On a toy robot that does push-ups, the left forearm and fist are two halves joined on a seam, and this is the half toward the body. Measured from the elbow axis, with the forearm level and depths from the seam, the outer half's screw bosses lie 30 and 44.3 mm ahead, and a dumbbell handle 9.6 across, with 21.4 between its heads, one of which pulls off to let it through the fist, stands upright in the seam 55 ahead. The upper arm's tongue, of 8 mm radius with a 6.9 mm hole, has its face at depth 7.6 and is open behind for the link and its pin, from 5.2 out and 70° either side of rearward; a link with a 3.8 mm hole, at depths 3.4 to 5.8, acts 8.6 from the axis and 45° below rearward, opens the elbow by 87° and pushes with up to 12 N in push-ups, more if a child forces the arm, and 100,000 of these halves are needed yearly.

Both elbow pins are moulded on the shell, which saves two loose pieces in a hand-built arm. The pivot is a hollow stub of about 6.6 mm that reaches 3.3 mm into the tongue. The cheek beside it stands 0.2 mm clear.

The link's pin is 3.6 mm across on a 4.8 mm root, whose step keeps the link 0.1 mm off. At the wall, 12 N acts on a lever of 3.2 mm; over a section modulus of 10.9 mm³ that is 3.5 MPa, which leaves ABS a margin for rough handling. The cheek is cleared round the pin so that the link's eye can swing.

The fist is closed. Half of a 9.8 mm bore lies in the seam, so the handle cannot leave sideways. The fist is 19.6 mm high, which leaves 0.9 mm to each dumbbell head.

Moulding gives the fingers and thumb in the same shot as the pins. The screws go in from this side, where the body hides their wells.

The part in build123d (millimetres):

```python
"""Left forearm inner, level, with the elbow's axis through the origin and the seam at z = 0.

x (u) points back and y (v) up; the comments on the forearm's rows and cuffs call them y and z, as on the robot.
The shell is drawn with its depths h upward and mirrored at the end, so that in the result they run to -z.
"""

import functools
import math
from dataclasses import dataclass, field
from build123d import *

WALL = 1.6
LEAN = math.tan(math.radians(1))  # draft
BORE_LEAN = math.tan(math.radians(0.6))  # draft in wells and seats
SHUT_LEAN = math.tan(math.radians(3.5))  # draft of an opening's edge, beside which the mould's halves shut on each other
EDGE_R = 0.3
PLAY = 0.2  # between mouldings that move
DEEP = 42  # past the top of every shell
PILOT_D, CLEAR_D, BOSS_D, WELL_D, POST_D = 1.9, 2.5, 4.8, 5, 7.2  # core hole, clearance hole, boss, well for the head, its post
BORE_DEPTH = 15
SPIGOT, WELL_FLOOR = 1, 2.4  # a boss enters the well's post by 1; the screw's head bears 2.4 above the seam
SHOULDER_X = 55.2
ELBOW_X = 58.4
FOREARM = 55
ELBOW_CRANK = 8.6
LINK_DROP = 45
TONGUE_R, SHANK_H = 8, (13.2, 4.4)  # the elbow's tongue, which the forearm's cheeks hold
ELBOW_LINK_X = (52.6, 55)
ELBOW_LINK_PIN_D = 3.6
ELBOW_PIN_D = 6.6
CHEEK_R, CHEEK_H = 11.3, (13, 9.4)
RIM_END = 6  # behind the tongue the cheek's rim ends on a blunt face
ELBOW_CAP = ([(0, 6), (8, 6), (7.7, 13.8), (0, 14)], [(0, 4), (8, 4), (7.7, 11.1), (0, 11.3)])
GAUNTLET_DOME, GAUNTLET_DOME_Y = [(0, 5), (7.6, 5), (7.2, 15.4), (5, 18.6), (0, 19.3)], -29  # on the outer side
GAUNTLET = [(-38, -9, 9, (10.6, 8.4)), (-29, -10.8, 10.8, (13.2, 9.7)), (-17, -11.9, 12.3, (15.3, 10)), (-6, -11.5, 11.4, (14.6, 8.8))]
GAUNTLET_BUMP = [(-37, 4, 9.4, 2), (-32, 4, 11.6, 3.8), (-25, 4, 12.9, 4), (-20, 4, 12.4, 2.4)]
GAUNTLET_PANEL = [(-33, -4), (-33, 3.5), (-14, 6), (-12, -1), (-17, -6.5)]  # the forearm's plates
CUFFS = (-11.5, -15)  # y
WRIST, WRIST_H = [(-48, -6.8), (-33, -7.2), (-33, 7.2), (-48, 6.8)], (8, 7)
FIST, FIST_H = (-66.5, -43.5, 9.8), 9.6  # front, back, half height
FINGERS, FINGER_GROOVE, FINGER_FULL = 4, 0.5, 1
KNUCKLES, KNUCKLES_H = [(-65.3, -9.2), (-57, -9.2), (-57, 9.2), (-65.3, 9.2)], 10  # the frame at the fingers' roots
HAND_BACK = [(9, 10, 8.8), (12.2, 8.3, 6.5), (13.6, 5, 3)]  # h, half length, half height
THUMB, THUMB_H = [(-51.5, 0.3), (-44.5, -1), (-44.5, 9), (-51.5, 9)], 10.8
FOREARM_SCREWS = [(-30, 0), (-44.3, 0)]
HANDLE_D = 9.6
HANDLE_L = 22


def polar(r, degrees, about=(0, 0)):
    return about[0] + r * math.cos(math.radians(degrees)), about[1] + r * math.sin(math.radians(degrees))


def both(half):
    """A symmetric outline from its right half."""
    return [*half, *((-u, v) for u, v in reversed(half) if u)]


def square(u0, u1, v0, v1):
    return [(u0, v0), (u1, v0), (u1, v1), (u0, v1)]


def outline(points, h=0.0, inset=0.0, r=0.0, least=EDGE_R):
    """A closed wire at height h, moved in by inset; its corners are rounded by r, and keep the least radius as they move in."""
    area = sum(a[0] * b[1] - b[0] * a[1] for a, b in zip(points, [*points[1:], points[0]]))
    points = [Vector(u, v, h) for u, v in (points if area > 0 else points[::-1])]
    ways = [((p - points[k - 1]).normalized(), (points[(k + 1) % len(points)] - p).normalized()) for k, p in enumerate(points)]
    corners = [(p + Vector(-(a + b).Y, (a + b).X) * (inset / (1 + a.dot(b))), a, b)
               for p, (a, b) in zip(points, ways) if a.dot(b) < 1 - 1e-9]
    if not r:
        return Wire.make_polygon([p for p, _, _ in corners])
    arcs = []
    for k, (p, a, b) in enumerate(corners):
        half = math.acos(a.dot(b)) / 2
        room = 0.45 * min((p - corners[k - 1][0]).length, (p - corners[(k + 1) % len(corners)][0]).length)
        run = min(max(r - math.copysign(1, a.cross(b).Z) * inset, least) * math.tan(half), room)
        arcs.append((p - a * run, p + (b - a).normalized() * run * math.tan(half / 2), p + b * run))
    return Wire([edge for k, arc in enumerate(arcs) for edge in (Edge.make_line(arcs[k - 1][2], arc[0]), Edge.make_three_point_arc(*arc))])


def prism(points, h0, h1, inset=0.0, r=0.0, lean=LEAN, true_at=0.0, bevel=0.0, least=EDGE_R):
    """An outline raised from h0 to h1 with draft; it has its sizes at the height true_at."""
    levels = [(h0, 0), (h1 - bevel, 0), (h1, bevel)] if bevel else [(h0, 0), (h1, 0)]
    return Solid.make_loft([outline(points, h, inset + more + lean * (h - true_at), r, least) for h, more in levels], ruled=True)


def block(levels, wall=0.0, r=0.0, least=EDGE_R):
    """A faceted block through outlines (h, points); with wall, the room in it."""
    top = levels[-1][0] - wall
    wires = [outline(points, h, 1.15 * wall, r, least) for h, points in levels]
    return above(Solid.make_loft(wires, ruled=True), top, Keep.BOTTOM) if wall else Solid.make_loft(wires, ruled=True)


def pin(at, d, h0, h1, lean=0.0):
    """A round pin, d across at h0; it narrows upward by lean."""
    base = Plane((*at, h0))
    return Solid.make_cone(d / 2, d / 2 - lean * (h1 - h0), h1 - h0, base) if lean else Solid.make_cylinder(d / 2, h1 - h0, base)


def bore(at, d, mouth, floor):
    """A cored hole, d across at its mouth, with draft toward its floor."""
    return pin(at, d + 6 * BORE_LEAN, mouth - 3, floor, BORE_LEAN)


def sector(radii, angles, h0, h1, lean=BORE_LEAN):
    """A piece of a ring round the origin; it has its sizes at h0."""
    def ring(h):
        less, (first, last) = lean * (h - h0), angles
        inner, outer = ([(*polar(r, a), h) for a in (first + math.degrees(less / r), (first + last) / 2, last - math.degrees(less / r))]
                        for r in (radii[0] + less, radii[1] - less))
        return Wire([Edge.make_three_point_arc(*outer), Edge.make_line(outer[-1], inner[-1]),
                     Edge.make_three_point_arc(*inner[::-1]), Edge.make_line(inner[0], outer[0])])
    return Solid.make_loft([ring(h0), ring(h1)], ruled=True)


def above(solid, h=0.0, keep=Keep.TOP):
    return solid.split(Plane.XY.offset(h), keep)


def shut_off(notch, at, way):
    """Ends a notch outside the wall, on a leaning face that looks that way (u, v)."""
    return notch.split(Plane(at, z_dir=(*way, SHUT_LEAN)), Keep.BOTTOM)


def common(solid, *others):
    for other in others:
        solid = Compound((solid & other).solids())
    return solid


def spun(profile, r=0.0, inset=0.0):
    """A profile (radius, place) turned about the v axis, with its own seam underneath."""
    face = Face(outline(both(profile), inset=inset, r=r)).split(Plane.YZ)
    return Solid.revolve(face.rotate(Axis.Y, 90), 360, Axis.Y)


def upright(solid):
    """Stands a body that was turned about v on the h axis."""
    return solid.rotate(Axis.X, 90)


def arch(v, u0, u1, top, full, base, tilt):
    """A section across v: one smooth curve from u0 over top to u1; full 0 is an ellipse, 1 nearly square."""
    mid, half, rise = (u0 + u1) / 2, (u1 - u0) / 2, top - base
    side = [(half, 0), (half - 1.3 * LEAN * rise, rise * (0.8 + 0.267 * full)),
            (half * (0.4 + 0.7 * full) - LEAN * rise, rise * (1.2 - 0.133 * full))]
    poles = [Vector(mid + u, v + tilt * (base + h), base + h) for u, h in (*side, *((-u, h) for u, h in reversed(side)))]
    return Wire([Edge.make_bezier(*poles), Edge.make_line(poles[-1], poles[0])])


def body(rows, full, wall=0.0, ruled=False, tilts=(1.5 * LEAN, -1.5 * LEAN)):
    """Half a sculpted body through rows (v, u0, u1, h), flat on the seam; with wall, the room in it."""
    wires, last = [], len(rows) - 1
    for k, (v, u0, u1, h) in enumerate(rows):
        a, b = rows[max(k - 1, 0)], rows[min(k + 1, last)]
        w0, w1, wh = (wall * math.hypot(1, (b[i] - a[i]) / (b[0] - a[0])) for i in (1, 2, 3))
        end = {0: 1, last: -1}.get(k, 0)
        wires.append(arch(v + end * wall, u0 + w0, u1 - w1, h - wh, full, -0.6, {1: tilts[0], -1: tilts[1], 0: 0}[end]))
    return above(Solid.make_loft(wires, ruled), -0.3 if wall > 0 else 0)


def of_side(rows, side):
    return [(*row[:3], row[3][side]) for row in rows]


def relief(points, face, true_at, r=0.0):
    """What stands on a curved face inside an outline, up to the body face."""
    return common(prism(points, 0, DEEP, r=r, true_at=true_at), face)


@dataclass
class Form:
    """The features of a moulded shell that lies on its seam."""

    skin: list = field(default_factory=list)  # outer bodies and reliefs
    dents: list = field(default_factory=list)  # wells, windows and grooves, open to the outside
    room: list = field(default_factory=list)  # what is hollowed out from the seam
    ribs: list = field(default_factory=list)  # ribs and bosses that stand in the room
    notches: list = field(default_factory=list)  # openings and bores, open toward the seam
    pegs: list = field(default_factory=list)  # what stands past the seam

    def tube(self, at, outer, inner, h0=-2.0, step=None, deep=BORE_DEPTH):
        """A boss from the wall down to h0; above the height step its bore narrows, as a stop for a pin."""
        mouth = max(h0, 0)
        bores = [bore(at, inner, mouth, step), bore(at, 0.7 * inner, step, step + deep)] if step else [bore(at, inner, mouth, mouth + deep)]
        self.ribs.append(pin(at, outer, h0, DEEP, -BORE_LEAN).cut(*bores))

    def screws(self, places, wells, boss=BOSS_D, deep=BORE_DEPTH):
        """One shell has the wells for the heads, the other the bosses, whose spigots locate it."""
        for at in places:
            if wells:
                self.ribs.append(pin(at, POST_D, -2, DEEP, -BORE_LEAN).cut(pin(at, BOSS_D + PLAY, -3, SPIGOT)))
                self.dents.append(pin(at, WELL_D, WELL_FLOOR, DEEP, -BORE_LEAN).fuse(pin(at, CLEAR_D, SPIGOT - 0.3, WELL_FLOOR)))
            else:
                self.tube(at, boss, PILOT_D, deep=deep)
                self.pegs.append(pin(at, BOSS_D - 0.5, -SPIGOT, 0, -0.25).cut(bore(at, PILOT_D, 0, 1)))

    def rib(self, points, h0=-2.0, r=0.0):
        self.ribs.append(prism(points, h0, DEEP, r=r, lean=-BORE_LEAN, true_at=h0))

    def hollow(self):
        with BuildPart() as hollow:
            add(self.room)
            add(self.ribs, mode=Mode.SUBTRACT)
            add(self.notches)
        return hollow.part


@functools.cache
def moulding(form_of, *which):
    """A shell, feature by feature: its skin, less its dents and its hollow, with its pegs."""
    form = form_of(*which)
    hollow = form.hollow()
    with BuildPart() as shell:
        add(form.skin)
        add(form.dents, mode=Mode.SUBTRACT)
        add(hollow, mode=Mode.SUBTRACT)
        add(form.pegs)
    return shell.part


FRONT, REAR = OUTER, INNER = 0, 1


def slot(at, d, length, h0, h1, lean=0.0):
    """A slot with round ends that runs from at toward +v."""
    def ring(h):
        r, (u, v) = d / 2 - lean * (h - h0), at
        return Wire([Edge.make_three_point_arc((u - r, v, h), (u, v - r, h), (u + r, v, h)),
                     Edge.make_line((u + r, v, h), (u + r, v + length, h)),
                     Edge.make_three_point_arc((u + r, v + length, h), (u, v + length + r, h), (u - r, v + length, h)),
                     Edge.make_line((u - r, v + length, h), (u - r, v, h))])
    return Solid.make_loft([ring(h0), ring(h1)], ruled=True)


def along_forearm(rows, full, wall=0.0):
    """A sculpted body through rows (y, from z, to z, h)."""
    return body([(y, -z1, -z0, h) for y, z0, z1, h in rows], full, wall).rotate(Axis.Z, -90)


def fist(wall):
    """The palm and the four curled fingers; with wall, the rooms in them."""
    front, back, half = FIST
    step, root = 2 * half / FINGERS, -FOREARM + 6
    grooves = [(k * step - half + v, less) for k in range(1, FINGERS) for v, less in ((-0.6, 0), (0, FINGER_GROOVE), (0.6, 0))]
    depths = [(-half, 1.5), (1 - half, 0), *grooves, (half - 1, 0), (half, 1.5)]
    rows = [(v, front + less, root - less, FIST_H - less) for v, less in ([(-half, 0.3), (half, 0.3)] if wall else depths)]
    palm = prism(square(-FOREARM - 2, back, 0.3 - half, half - 0.3), -0.3 if wall else 0, FIST_H - 0.9 - wall, wall, r=2.6, lean=0.03,
                 bevel=0 if wall else 1.1)
    return [palm, body(rows, FINGER_FULL, wall, ruled=True)]


@functools.cache
def forearm_form(side):
    """Elbow cheek with its stub pin, gauntlet, wrist, and a closed fist with a bore for the handle."""
    form = Form()
    for wall, bodies in ((0, form.skin), (WALL, form.room)):
        base = -0.3 if wall else 0
        cheek = slot((0, 0), 2 * (CHEEK_R - wall), 4, base, CHEEK_H[side] - wall, LEAN).rotate(Axis.Z, 90)
        bodies += [cheek, upright(spun(ELBOW_CAP[side], r=1, inset=wall)), along_forearm(of_side(GAUNTLET, side), 0.75, wall),
                   prism(WRIST, base, WRIST_H[side] - wall, wall, r=1, bevel=2 - 0.5 * wall), *fist(wall)]
    grown = along_forearm(of_side(GAUNTLET, side), 0.75, -0.6)
    form.skin += [along_forearm(GAUNTLET_BUMP, 0), relief(GAUNTLET_PANEL, grown, 10, r=1)]
    form.skin += [relief(square(y - 1, y + 1, 7, 16), grown, 5) for y in CUFFS]
    tongue = (SHOULDER_X + SHANK_H[OUTER] - ELBOW_X, ELBOW_X - SHOULDER_X + SHANK_H[INNER])[side] + PLAY
    stub = pin((0, 0), ELBOW_PIN_D - 0.05, tongue - 3.5, tongue,
               -BORE_LEAN).fuse(pin((0, 0), ELBOW_PIN_D + 1.4, tongue, DEEP, -BORE_LEAN)).cut(pin((0, 0), 4.4, 0, DEEP + 1, BORE_LEAN))
    form.ribs.append(stub)
    edge = -TONGUE_R - PLAY
    ways = [prism([(edge, edge), (RIM_END, edge), (RIM_END + 3, edge - 3), (15, edge - 3), (15, 16), (edge, 16)], -1, tongue,
                  lean=SHUT_LEAN, true_at=tongue)]
    if side == INNER:  # the pin by which the link works the elbow
        at, (shoulder, tip) = polar(ELBOW_CRANK, -LINK_DROP), (ELBOW_X - x for x in ELBOW_LINK_X)
        crank = pin(at, ELBOW_LINK_PIN_D + 1.2, shoulder + 0.1, DEEP, -BORE_LEAN).fuse(
            pin(at, ELBOW_LINK_PIN_D, tip + 0.4, shoulder + 0.1), pin(at, ELBOW_LINK_PIN_D - 0.8, tip, tip + 0.4, -1))
        ways = [way.cut(crank) for way in (*ways, sector((6, 14.4), (-LINK_DROP - 32, -20), -1, tongue, SHUT_LEAN))]
        form.ribs.append(crank)
    form.notches += [way.cut(stub) for way in ways]
    form.screws(FOREARM_SCREWS, wells=side == INNER)
    grip = Solid.make_cylinder(HANDLE_D / 2 + 0.1, HANDLE_L, Plane.XZ.offset(-HANDLE_L / 2)).translate((-FOREARM, 0, -0.02))
    for way in (1, -1):
        grip = shut_off(grip, (0, way * FIST[2], HANDLE_D / 2), (0, way))
    form.notches.append(grip)
    if side == OUTER:
        form.skin.append(prism(KNUCKLES, 2, KNUCKLES_H, r=2, bevel=0.4))
        for wall, bodies in ((0, form.skin), (WALL, form.room)):
            bodies.append(upright(spun(GAUNTLET_DOME, r=3, inset=wall)).translate((GAUNTLET_DOME_Y, 0, 0)))
            bodies.append(block([(h, square(-FOREARM - a, -FOREARM + a, -b, b)) for h, a, b in [(4, 10.2, 9), *HAND_BACK]], wall, r=4))
    else:
        form.skin.append(prism(THUMB, 5, THUMB_H, r=2, true_at=THUMB_H, bevel=0.8))
    return form


shell = moulding(forearm_form, INNER)

with BuildPart() as mirrored:
    mirror(shell, Plane.XY)

result = mirrored.part
```
